A belt drive runs on the right side of the robot's forearm and needs closing in, so that no finger or sleeve can reach it.

Datum: the wrist axis at mid-width; x right, y back toward the elbow, z up. The forearm ends in a flat face at x = 34. Its outline there is an arc of 42.1 round the wrist axis, with straight lines to a rear edge at y = 139 between z = -42.6 and 37.6. M3 threads, 6 deep, lie at (y, z) = (-36.6, 0), (19, 35.5), (19, -36.5), (133, 31) and (133, -36). The wrist gear's flange, 64 across round the wrist axis, stands 0.5 out of the face.

Two belt wheels, 30 mm across, reach out to x = 46, at (0, 0) and (92, -14). The elbow behind the rear edge is only 43 wide from the mid-plane, and the step between them should not catch on things.

The room is dry. The cover is wiped by hand, knocked now and then, and taken off for service. 1,000 a year.

A shell with five screw posts and a curved outside is a moulding job. The volume carries a simple two-plate mould, and everything here draws along x. I use flame-retardant ABS, since a motor sits behind it, with a wall of 2.2 mm.

The top lies at x = 49. Inside that leaves 0.8 mm over the wheels. A round crown, 56 across, rises 1 mm more over the wrist axis. The rim follows the forearm's outline, and the edges, but for the rear one, are well rounded for wiping and for knocks.

Behind y = 109, just past the second wheel's rim at 107, a slanted facet brings the top down to 43.7 at the rear. That is still 0.7 proud of the elbow, and a sharp edge there could catch. So this edge is rounded by 1 mm: the round starts at 42.9, just below the elbow's side.

The screws sit in wells, with their heads on posts 4.8 thick. An M3 x 10 screw then grips 5.2 mm of thread, and nothing stands out. Wells and posts taper for release.

The wells break out through the rounded edge, where plain lips would thin to a sharp 30 to 40 degrees under a wiping hand. So their outer lips are rounded by 0.5 mm. This brings the front lip down to 40.5, which is 1.3 below the top of the screw's head at 34 + 4.8 + 3 = 41.8, but the head still lies 0.5 inside the line of the rounded edge.

The front post is 9.2 across at its foot. Fully round, it would touch the rim of the gear's flange, as 36.6 - 4.6 = 32. So it has a flat 0.5 deep on that side, over the last millimetre of its foot, which leaves 0.5 beside the flange and 0.5 above it.

CAD program (CadQuery, mm):

```python
"""Right forearm cover."""

import math
import cadquery as cq

FOREARM_LENGTH = 255
J4_SEAM = 115
SEAM_GAP = 1
COVER_WALL = 2.2
FOREARM_TOP, FOREARM_BELLY, FOREARM_BACK = 38.5, -43.5, FOREARM_LENGTH - J4_SEAM - SEAM_GAP
FORK_SEAM = 34
FORK_OUT = 49
FORK_R = 43
FORK_CROWN_R, FORK_CROWN = 28, 1


def polar(radius, degrees, centre=(0, 0)):
    return centre[0] + radius * math.cos(math.radians(degrees)), centre[1] + radius * math.sin(math.radians(degrees))


def arcs_round(circles):
    """Start, middle and end of each arc of a line drawn taut, anticlockwise, round circles (u, v, radius); a negative radius is a hollow."""
    leaving = [math.degrees(math.atan2(v2 - v1, u2 - u1) - math.acos((r1 - r2) / math.hypot(u2 - u1, v2 - v1)))
               for (u1, v1, r1), (u2, v2, r2) in zip(circles, [*circles[1:], circles[0]])]
    arcs = []
    for (u, v, r), start, end in zip(circles, [leaving[-1], *leaving], leaving):
        sweep = (end - start) % 360 if r > 0 else -((start - end) % 360)
        arcs.append([polar(r, start + sweep * share, (u, v)) for share in (0, 0.5, 1)])
    return arcs


def outline(workplane, circles):
    """That line as a closed wire on a workplane."""
    arcs = arcs_round(circles)
    line = workplane.moveTo(*arcs[0][0])
    for (_, middle, end), following in zip(arcs, [*arcs[1:], arcs[0]]):
        line = line.threePointArc(middle, end).lineTo(*following[0])
    return line.wire()


def side_view(x, circles):
    return outline(cq.Workplane("YZ", origin=(x, 0, 0)), circles)


def crown(height, edge, wall=0):
    """Height and inset of the sections through a cover's rounded edge, outside or one wall further in."""
    turns = [math.radians(a) for a in (0, 15, 30, 45, 60, 72, 82)]
    return [((height - wall) * math.sin(t) / math.sin(turns[-1]), wall + (edge - wall) * (1 - math.cos(t)) + 0.04 * height * math.sin(t)) for t in turns]


def cone(x, spot, r1, r2, height):
    """A cone standing on x at the spot (y, z), pointing out of the cover."""
    return cq.Solid.makeCone(r1, r2, height, cq.Vector(x, *spot), cq.Vector(1, 0, 0))


CLEAR = {3: 3.4}
FOREARM_SCREWS = [(-36.6, 0), (19, 35.5), (19, -36.5), (133, 31), (133, -36)]


def forearm_side(less=0, back=FOREARM_BACK, corner=3):
    return [(0, 0, FORK_R - less), (back - corner, FOREARM_BELLY + less + corner, corner), (back - corner, FOREARM_TOP - less - corner, corner)]


def right_forearm_form(wall=0):
    """A cover's body through sections from its rim outward; the room inside it reaches past the rim."""
    views = [(FORK_SEAM + h, forearm_side(0.9 + less, FOREARM_BACK - wall - 0.05 * h, 4 - wall)) for h, less in crown(FORK_OUT - FORK_SEAM, 13, wall)]
    if wall:
        views[0] = (FORK_SEAM - 0.5, views[0][1])
    body = cq.Workplane(obj=cq.Solid.makeLoft([side_view(x, circles).val() for x, circles in views]))
    # facet down to a little above the elbow's side
    facet = cq.Plane((FORK_OUT - wall, FOREARM_BACK - 30, 0), (0, 0, 1), (1, 0.18, 0))
    body = body.cut(cq.Workplane(facet).rect(200, 200).extrude(50))
    # round crown over the wrist
    return body.union(cq.Workplane(obj=cone(FORK_OUT - wall, (0, 0), FORK_CROWN_R, FORK_CROWN_R - 5, FORK_CROWN)))


SCREW_SEAT = FORK_SEAM + 4.8
WELL_R, BOSS_R, WELL_DEPTH = 3.1, 4.6, 40


def cover_outside():
    outside = right_forearm_form()
    for spot in FOREARM_SCREWS:  # wells for the recessed screws
        outside = outside.cut(cone(SCREW_SEAT, spot, WELL_R, WELL_R + 0.7, WELL_DEPTH))
        outside = outside.cut(cone(FORK_SEAM, spot, CLEAR[3] / 2 - 0.05, CLEAR[3] / 2 + 0.05, SCREW_SEAT - FORK_SEAM))
    return outside


def cover_inside():
    inside = right_forearm_form(COVER_WALL)
    for spot in FOREARM_SCREWS:
        inside = inside.cut(cone(FORK_SEAM, spot, BOSS_R, BOSS_R + 0.9, WELL_DEPTH))
    return max(inside.solids().vals(), key=lambda solid: solid.Volume())


# round on the rear edge, so that the step to the elbow can't catch
REAR_EDGE = [(42.84, 137.55, -1), (46.3, 132.3, 1), (46.3, 140.4, 1), (37.2, 140.4, 1)]
rear_edge = outline(cq.Workplane("XY", origin=(0, 0, 45)), REAR_EDGE).extrude(-90)
# flat on the front post, clears the flange of the wrist gear
post_flat = cq.Workplane("YZ", origin=(FORK_SEAM, -31.25, 0)).rect(2.5, 6).extrude(1).edges("|X").fillet(0.5)
LIP_R = 0.5
LIPS = [(-1, 0, 40), (0, 1, 41), (0, -1, 40.4), (0, 1, 42.2), (0, -1, 42.1)]  # for each screw: the way (y, z) to the cover's edge, and the level of the round's centre


def lip_round(spot, lip):
    """What the round takes off the outer lip of a well; its cheeks taper as the well does."""
    (y, z), (a, b, x) = spot, lip
    v = WELL_R + 0.05 + LIP_R
    across = cq.Plane((0, y, z), (1, 0, 0), (0, -b, a))  # x out of the cover, y toward its edge
    section = [(x, v, -LIP_R), (x + 0.1, v - 2.7, 0.5), (x + 8, v - 2.7, 0.5), (x + 8, v + 3.2, 0.5), (x - 2.6, v + 3.2, 0.5)]
    cheeks = cone(SCREW_SEAT, (y + 3.2 * a, z + 3.2 * b), WELL_R + 0.4, WELL_R + 1.1, WELL_DEPTH)
    return outline(cq.Workplane(across), section).extrude(5, both=True).intersect(cq.Workplane(obj=cheeks))


rounded_cover = cover_outside().cut(cover_inside()).cut(rear_edge).cut(post_flat)
for spot, lip in zip(FOREARM_SCREWS, LIPS):
    rounded_cover = rounded_cover.cut(lip_round(spot, lip))

result = rounded_cover
```
